The front half of a split-core current transformer's upper housing, 30,000 a year, reaches at most 31 mm from its joint with the rear half and insulates the coils from a live 40×60 mm bar pack (3 kV, 8 mm paths, V-0, -25 to +75 °C). From the centre of the yoke's underside, the halves carry opposed M5 screws and square nuts at heights 49.5 and 79.5 mm; a 10×20 mm core, legs at ±36, top at 111, pushed up by about 75 N; sheet-lined bobbins, 56.6 long, centred with the bar at 64.5; and M4 terminals at ±21, height 127.5, their wings taking 1.2 Nm. The yoke, fitting one way only, has openings from 28 to 54.3, 14.3 deep, notched to 15.6 at ±52 in front, and M4 thumb screws, which squeeze the tongues and serve as cross pins, at ±45.5, height 13.5, entered with it pressed up 0.5; a cover's 6.6×6.8 hole snaps on at 139.

At 30,000 a year a mould pays, so I injection-mould this half in V-0 polycarbonate with 2.2 mm walls. Every feature draws front to back. The lugs' screw holes are arches open to the inside, which need no slide; the sheet round each coil covers them.

The 42 x 62 mm window leaves 1 mm round the bar pack. A 1 mm lip with a ridge that melts makes the ultrasonic weld to the rear half. Two 1.7 mm ribs over the core carry its thrust into the housing, and pockets take the terminals' wings.

Hollow tongues, 14 mm deep, enter the yoke with 0.3 mm to spare; their bevelled ends find the openings. Ribs on their fronts reach 15.2 mm, so they pass the notches but not the 14.3 mm openings of a reversed yoke. The 5 mm pin holes sit at height 14 mm, in line with the pins once the yoke is pressed up 0.5 mm. On top, a half-post's barb catches the cover by 0.5 mm.

The model, in build123d:

```python
"""Front body shell. It lies with its joint to the rear half on z = 0 and its face upward; y is the height above the yoke's underside."""

from functools import cache
from math import radians, tan
from build123d import *

SIDES = (-1, 1)
WIDTH, HEIGHT, DEPTH = 114, 122.5, 36
WINDOW_W, WINDOW_H, WINDOW_R = 42, 62, 1  # CT window for a bar pack 60 x 40
YOKE_H, SPLIT_GAP = 33, 0.5
CORNER_R, EDGE_R = 6, 2
WALL, RIB, INSIDE_R = 2.2, 1.4, 0.3
DRAFT, RIB_DRAFT, SHUT_OFF, LEAD_IN = 1, 0.5, 3, 30  # degrees
PLAY, SLACK = 0.2, 0.3  # a side: over short spans; over long ones and round cut or bent metal
LIP_W = 1
STEP_DEPTH = 1.4
RIDGE_H, MELT = 0.4, 0.25  # energy director on the lip, and how much of it the weld melts away
FACE = DEPTH / 2
ROOM = FACE - WALL
BODY_FOOT = YOKE_H + SPLIT_GAP
WINDOW_TOP = BODY_FOOT + WINDOW_H
WINDOW_MID = BODY_FOOT + WINDOW_H / 2
GROOVE_INSET, GROOVE_W, RECESS = 3, 1.8, 0.4
P_PLAQUE, S_PLAQUE, PLAQUE_R = (11.5, 8), (8, 6), 0.8
S_PLAQUE_X = 21.5
PLAQUE_Y = 109
LUG_X, LUG_PITCH = 30.4, 30
LUG_W, LUG_H, LUG_OUT = 10, 15.2, 9.7
LUG_RIB, LUG_RIB_END = 3, 16
NUT_SLOT = (4.6, 9)  # takes an M5 square nut, DIN 557, 8 x 8 x 4; nuts and plastic-tipped M5 x 40 screws are packed loose
LUG_ARCH, LUG_WALL_X = (6.2, 10.2, 3.9), 3.55  # passes an M5 screw
LUG_PLACES = [Location((side * LUG_X, WINDOW_MID + row * LUG_PITCH / 2, FACE), (0, 0, 90 - 90 * side)) for side in SIDES for row in SIDES]
PLINTH_W, PLINTH_D, PLINTH_TOP, PLINTH_R = 60, 30.5, 127.5, 1
STEP_W, STEP_D, STEP_H = 28, 29, 3
STEP_TOP = PLINTH_TOP + STEP_H
POST_W, POST_TIP, POST_D = 7, 4.4, 6.6
PRONG_T = 1.3
BARB = 0.6
BARB_H = 1.6
KEY_X, KEY_W, KEY_H, COVER_LEAD = 6.5, 2.2, 2, 0.6  # two keys inside the bridge take side loads off the prongs
SEAL_D, SEAL_H = 2, 8.8  # hole for a sealing wire, above the plinth
COVER_WALL = 1.3
BRIDGE_D, BRIDGE_H = 14, 11.5
CORE_BUILD = 10
CORE_W = 20
LEG_X = 36
CORE_TOP = 111
CORE_RIB_X = 9
RIB_GAP = 5
THRUST_RIB = 1.7
SLEEVE_IN, SLEEVE_OUT, SLEEVE_D = 28.3, 54, 28  # below the split
SLEEVE_END, TONGUE_IN, TONGUE_END, TONGUE_R = 27.5, 41.5, 8.5, 3.5
TONGUE_LEAD = 1.5
GUIDE_X, GUIDE_W, GUIDE_H = 52, 1.6, 1.2  # a rib on the tongues' fronts lets the yoke on one way round only
SCREW_X, SCREW_Z = 45.5, 13.5
TONGUE_HOLE = 5
BOSS_D = 8
TONGUE_HOLE_Z = SCREW_Z + SPLIT_GAP  # in line with the yoke pressed home; let go, the screw lies on the hole's bottom
BOBBIN_L = 56.6
TAPE = 0.15
CORE_WRAP_L = 56
TERMINAL_X, TERMINAL_L, TERMINAL_W = 21, 13, 10  # the plate under the screw
TERMINAL_T = 1.2
WING_SPAN, WING_TOP, WING_H = 24, 3.4, 3.5  # below the terminal's face
WING_PLAY, WING_LEAD = 0.1, 0.4  # at a pocket's mouth; its draft closes to 0.13 tight on the wing's tip
TAG_END = 12
TAG_X = (TERMINAL_L - TERMINAL_T) / 2
SEAT_D = TERMINAL_W + 2 * SLACK


def band(width, bottom, top, x=0, r=0):
    """A rectangle between two heights on the centre line, or a pair of them at +x and -x."""
    with BuildSketch() as sketch:
        with Locations(*[(at, (bottom + top) / 2) for at in sorted({-x, x})]):
            Rectangle(width, top - bottom)
        if r:
            fillet(sketch.vertices(), r)
    return sketch.sketch


def outline(bottom, top, inset=0):
    """The case's front between two heights, drawn in from its outside and from the window."""
    with BuildSketch() as sketch:
        add(band(WIDTH - 2 * inset, inset, HEIGHT - inset, r=CORNER_R - inset))
        if top > WINDOW_TOP:
            add(band(WINDOW_W + 2 * inset, 0, WINDOW_TOP + inset, r=WINDOW_R + inset / 2), mode=Mode.SUBTRACT)
        add(band(2 * WIDTH, bottom, top), mode=Mode.INTERSECT)
    return sketch.sketch


def tongues(inset=0):
    """Both sleeves with their tongues, whose round ends lead into the yoke."""
    top, end = BODY_FOOT + 2 * WALL, TONGUE_END + inset
    with BuildSketch() as sketch:
        Polygon((SLEEVE_IN + inset, top), (SLEEVE_IN + inset, SLEEVE_END + inset), (TONGUE_IN + inset, SLEEVE_END + inset),
                (TONGUE_IN + inset, end), (SLEEVE_OUT - inset, end), (SLEEVE_OUT - inset, top), align=None)
        fillet(sketch.vertices().group_by(Axis.Y)[0], TONGUE_R - inset)
        mirror(about=Plane.YZ)
    return sketch.sketch


def screw_circles(d, height=SCREW_Z):
    """A circle at each thumb screw."""
    with BuildSketch() as sketch:
        with Locations((-SCREW_X, height), (SCREW_X, height)):
            Circle(d / 2)
    return sketch.sketch


def body_seam(inset):
    """The body's section at the seam, with plinth and tongues, drawn in by the inset."""
    return (outline(BODY_FOOT + inset, HEIGHT, inset) + tongues(inset)
            + band(PLINTH_W - 2 * inset, CORE_TOP, PLINTH_TOP - inset) + band(STEP_W - 2 * inset, CORE_TOP, STEP_TOP - inset))


def drafted(sketch, start, end, mode=Mode.ADD, draft=DRAFT):
    """Extrudes a sketch from z = start to z = end, narrowing on the way."""
    faces = [face if face.normal_at().Z > 0 else -face for face in sketch.faces()]
    solid = extrude(faces, abs(end - start), taper=draft, mode=Mode.PRIVATE)
    return add(Pos(Z=start) * (solid if end > start else solid.mirror(Plane.XY)), mode=mode)


def arch(width, height, length, x=0):
    """A round-topped opening along x that is open below, or a pair of them."""
    with BuildPart() as part:
        drafted(band(length, -width / 2, width / 2, x), 0, height, draft=SHUT_OFF)
        fillet(part.edges().group_by(Axis.Z)[-1].filter_by(Axis.X), width / 2 - height * tan(radians(SHUT_OFF)))
    return part.part


def case_form(bottom, top):
    """Solid half of body or yoke: rounded edges and a border groove, except along the split."""
    with BuildPart() as form:
        drafted(outline(bottom, top), 0, FACE)
        fillet([edge for edge in form.edges().group_by(Axis.Z)[-1] if abs(edge.center().Y - YOKE_H) > WALL], EDGE_R)
        extrude(Pos(Z=FACE) * (outline(bottom, top, GROOVE_INSET) - outline(bottom, top, GROOVE_INSET + GROOVE_W)),
                RECESS, both=True, mode=Mode.SUBTRACT)
    return form.part


def weld_lip(seam, openings):
    """A front shell's ridged lip, unbroken from opening to opening."""
    runs = seam(WALL - LIP_W) - seam(WALL) - openings(PLAY)
    lip = drafted(runs, 0, -STEP_DEPTH - MELT, Mode.PRIVATE)
    add([run.chamfer(RIDGE_H, None, run.edges().group_by(Axis.Z)[0]) for run in lip.solids()])


def body_openings(margin):
    """Where the body's weld ends: at the terminals' seats, and at the sleeves' ends inside the yoke."""
    seats = band(PLINTH_W, PLINTH_TOP - WALL - margin, PLINTH_TOP) - band(2 * (TERMINAL_X - margin) - TERMINAL_L, CORE_TOP, STEP_TOP)
    return seats + band(WIDTH, 0, SLEEVE_END + WALL + PLAY + margin)


def lug():
    """A clamp lug: a box with a slot for the nut, backed by two sloping ribs."""
    with BuildPart() as part:
        drafted(Pos(X=(LUG_RIB_END - LUG_W / 2) / 2) * band(LUG_RIB_END + LUG_W / 2, -LUG_H / 2, LUG_H / 2), -RECESS, LUG_OUT)
        drafted(Pos(X=LUG_W / 2 - PLAY + LUG_RIB_END / 2) * band(LUG_RIB_END, LUG_RIB - LUG_H / 2 - PLAY, LUG_H / 2 - LUG_RIB + PLAY),
                LUG_OUT, -RECESS, Mode.SUBTRACT)
        with BuildSketch(Plane.XZ):
            Polygon((LUG_W / 2 - PLAY, LUG_OUT), (LUG_RIB_END, RECESS), (LUG_RIB_END, LUG_OUT), align=None)
        extrude(amount=LUG_H, both=True, mode=Mode.SUBTRACT)
        drafted(band(NUT_SLOT[0], -NUT_SLOT[1] / 2, NUT_SLOT[1] / 2), LUG_OUT, 0, Mode.SUBTRACT)
    return part.part


def prong():
    """One half of the split post. It tapers to find its hole, and its barb catches on the cover's bridge."""
    back, front, catch = POST_D / 2 - PRONG_T, POST_D / 2, PLINTH_TOP + BRIDGE_H
    root, tip = STEP_TOP - PLAY, catch + BARB_H
    with BuildPart() as part:
        with BuildSketch(Plane.YZ):
            Polygon((root, back), (tip, back), (tip, front - PLAY), (catch + BARB, front + BARB), (catch, front), (root, front), align=None)
        extrude(amount=POST_W / 2, both=True)
        with BuildSketch():
            Polygon((POST_W / 2, root), (POST_TIP / 2, tip), (-POST_TIP / 2, tip), (-POST_W / 2, root), align=None)
            with Locations((0, PLINTH_TOP + SEAL_H)):
                Circle(SEAL_D / 2, mode=Mode.SUBTRACT)
        extrude(amount=POST_D, mode=Mode.INTERSECT)
    return part.part


def body_room():
    """The inside of a body shell, less its ribs and bosses."""
    core_side, bobbin_top = CORE_W / 2 + TAPE + SLACK, WINDOW_MID + BOBBIN_L / 2 + SLACK
    wing_top, wing_bottom = PLINTH_TOP - WING_TOP + WING_PLAY / 2, PLINTH_TOP - WING_TOP - WING_H - WING_PLAY / 2
    with BuildPart() as room:
        drafted(outline(BODY_FOOT + WALL, HEIGHT, WALL), 0, ROOM)
        fillet(room.edges().group_by(Axis.Z)[-1], INSIDE_R)
        drafted(band(PLINTH_W - 2 * WALL, CORE_TOP, PLINTH_TOP - WALL), 0, PLINTH_D / 2 - WALL)
        drafted(band(STEP_W - 2 * WALL, CORE_TOP, STEP_TOP - WALL), 0, STEP_D / 2 - WALL)
        drafted(tongues(WALL), 0, SLEEVE_D / 2 - WALL)
        # Two ribs, notched for the core's cross member, take its weight and the springs' thrust
        drafted(band(THRUST_RIB, WINDOW_TOP, STEP_TOP, x=CORE_RIB_X), ROOM, RIB_GAP, Mode.SUBTRACT, RIB_DRAFT)
        drafted(band(CORE_WRAP_L, CORE_TOP - CORE_BUILD - TAPE - PLAY - SLACK, CORE_TOP + TAPE + PLAY / 2), 0, core_side, draft=RIB_DRAFT)
        # Ribs over the bobbins' flanges, and the ways out for the core's legs
        drafted(band(WIDTH / 2 - WINDOW_W / 2, bobbin_top, bobbin_top + RIB, x=(WIDTH + WINDOW_W) / 4),
                ROOM, CORE_W / 2 + SLACK, Mode.SUBTRACT, RIB_DRAFT)
        drafted(band(2 * (TONGUE_IN - LEG_X), SLEEVE_END - PLAY, BODY_FOOT, x=LEG_X), 0, CORE_W / 2 + SLACK)
        # Bosses through the tongues bear the thumb screws' squeeze
        drafted(band(BOSS_D, 0, TONGUE_HOLE_Z + BOSS_D / 2, x=SCREW_X, r=TONGUE_R), ROOM, 0, Mode.SUBTRACT, RIB_DRAFT)
        drafted(screw_circles(TONGUE_HOLE, TONGUE_HOLE_Z), SLEEVE_D / 2, 0, draft=-RIB_DRAFT)
        with Locations(*LUG_PLACES):  # the arches in the lugs' walls open into the shell, so the mould needs no slide
            add(Pos(Z=-WALL) * arch(*LUG_ARCH, x=LUG_WALL_X))
        # Each terminal shows through the plinth's roof, and its four wings wedge into pockets
        drafted(band(TERMINAL_L + 2 * PLAY, PLINTH_TOP - TAG_END, PLINTH_TOP + PLAY, x=TERMINAL_X), 0, SEAT_D / 2)
        for x in (TERMINAL_X - TAG_X, TERMINAL_X + TAG_X):
            width = TERMINAL_T + WING_PLAY
            drafted(band(width + 2 * RIB, wing_bottom - RIB, PLINTH_TOP, x=x), ROOM, SEAT_D / 2, Mode.SUBTRACT, RIB_DRAFT)
            drafted(band(width, wing_bottom, wing_top, x=x), SEAT_D / 2, WING_SPAN / 2 + PLAY)
            drafted(band(width + 2 * WING_LEAD, wing_bottom - WING_LEAD, wing_top + WING_LEAD, x=x), SEAT_D / 2, SEAT_D / 2 + 1, draft=LEAD_IN)
    return room.part


@cache
def body_shell():
    """What the front and rear shells of the body have in common."""
    with BuildPart() as shell:
        add(case_form(BODY_FOOT, HEIGHT))
        drafted(band(PLINTH_W, CORE_TOP, PLINTH_TOP, r=PLINTH_R), 0, PLINTH_D / 2)
        drafted(band(STEP_W, CORE_TOP, STEP_TOP, r=PLINTH_R), 0, STEP_D / 2)
        drafted(band(KEY_W, PLINTH_TOP, STEP_TOP + KEY_H, x=KEY_X), 0, BRIDGE_D / 2 - COVER_WALL - PLAY)
        chamfer(shell.edges().filter_by(Axis.X).group_by(Axis.Y)[-2], COVER_LEAD)
        drafted(tongues(), 0, SLEEVE_D / 2)
        with BuildSketch(Plane.YZ):  # the tongues' ends are bevelled to find the yoke's openings
            with Locations((TONGUE_END, SLEEVE_D / 2)):
                Polygon((0, 0), (0, -TONGUE_LEAD), (TONGUE_LEAD / tan(radians(LEAD_IN)), 0), align=None)
        extrude(amount=WIDTH / 2, both=True, mode=Mode.SUBTRACT)
        with Locations(*LUG_PLACES):
            add(lug())
        add(body_room(), mode=Mode.SUBTRACT)
        with BuildSketch(Plane.XY.offset(FACE)):  # sunk fields for the terminal marks
            with Locations((0, PLAQUE_Y)):
                RectangleRounded(*P_PLAQUE, PLAQUE_R)
                with GridLocations(2 * S_PLAQUE_X, 0, 2, 1):
                    RectangleRounded(*S_PLAQUE, PLAQUE_R)
        extrude(amount=-RECESS, mode=Mode.SUBTRACT)
        add(prong())
    return shell.part


with BuildPart() as shell:
    add(body_shell())
    drafted(band(GUIDE_W, SCREW_Z, BODY_FOOT + 1, x=GUIDE_X), SLEEVE_D / 2, SLEEVE_D / 2 + GUIDE_H)
    weld_lip(body_seam, body_openings)

result = shell.part
```
